An outdoor antenna head needs a plate for its type and serial number, on the outside of its conical housing.

- Lettering field: at least 40 × 15 mm, clear of whatever holds the plate.
- The wall's radius, taken square to its surface, is 125 mm at the plate's centre and grows by 0.36 mm for each millimetre up the wall.
- The wall has two 3.1 mm holes on a level line, 25 mm to either side of the centre, measured along the curve.
- Level grooves run round the wall, 9 mm wide, 0.6 mm deep and 14 mm from middle to middle. The two holes lie on the 5 mm land between two grooves.
- The plate must lie close, without rocking.
- Rain and sun; no load beyond cleaning.
- 60 a year.

Nothing loads this plate, so thin sheet will do: 0.8 mm 5052, which resists weather and rolls easily. It is cut flat by laser with its two holes, then rolled.

It measures 70 × 18 mm. The holes lie 50 mm apart and take 3 mm rivets, whose heads are about 5 mm wide. That leaves some 45 mm between them for the lettering, and 10 mm from each hole's centre to the plate's end.

The wall is a cone, but a rolled plate is a cylinder. At the plate's upper edge, 9 mm above its centre, the wall's radius is 128 mm. The plate is rolled to 129 mm, a little flatter than the wall anywhere under it. So it touches at its middle, and the rivets draw its ends in. A tighter roll would stand on its ends and bulge in the middle.

The plate is taller than the 5 mm land, so it bears on the land alone. Its long edges stand over the grooves, at most about 0.6 mm off the wall. Both rivets go through the land and clamp the plate to it, which keeps it from rocking.

CAD program (CadQuery, mm):

```python
"""Name plate."""

from math import cos, degrees, sin
import cadquery as cq

PLATE_L, PLATE_W, PLATE_T, PLATE_ROLL = 70, 18, 0.8, 129
PLATE_RIVET = 25
RIVET_HOLE = 3.1
PLATE_RIVETS = [degrees(side * PLATE_RIVET / PLATE_ROLL) for side in (-1, 1)]

half = PLATE_L / 2 / PLATE_ROLL
outer = PLATE_ROLL + PLATE_T

plate = (
    cq.Workplane("XZ", origin=(0, 0, -PLATE_ROLL))
    .moveTo(-PLATE_ROLL * sin(half), PLATE_ROLL * cos(half))
    .threePointArc((0, PLATE_ROLL), (PLATE_ROLL * sin(half), PLATE_ROLL * cos(half)))
    .lineTo(outer * sin(half), outer * cos(half))
    .threePointArc((0, outer), (-outer * sin(half), outer * cos(half)))
    .close()
    .extrude(PLATE_W / 2, both=True)
)

rivet = (
    cq.Workplane("XY", origin=(0, 0, -PLATE_ROLL))
    .circle(RIVET_HOLE / 2)
    .extrude(PLATE_ROLL + 2 * PLATE_T)
)
for angle in PLATE_RIVETS:
    plate = plate.cut(rivet.rotate((0, 0, -PLATE_ROLL), (0, 1, -PLATE_ROLL), angle))

result = plate
```
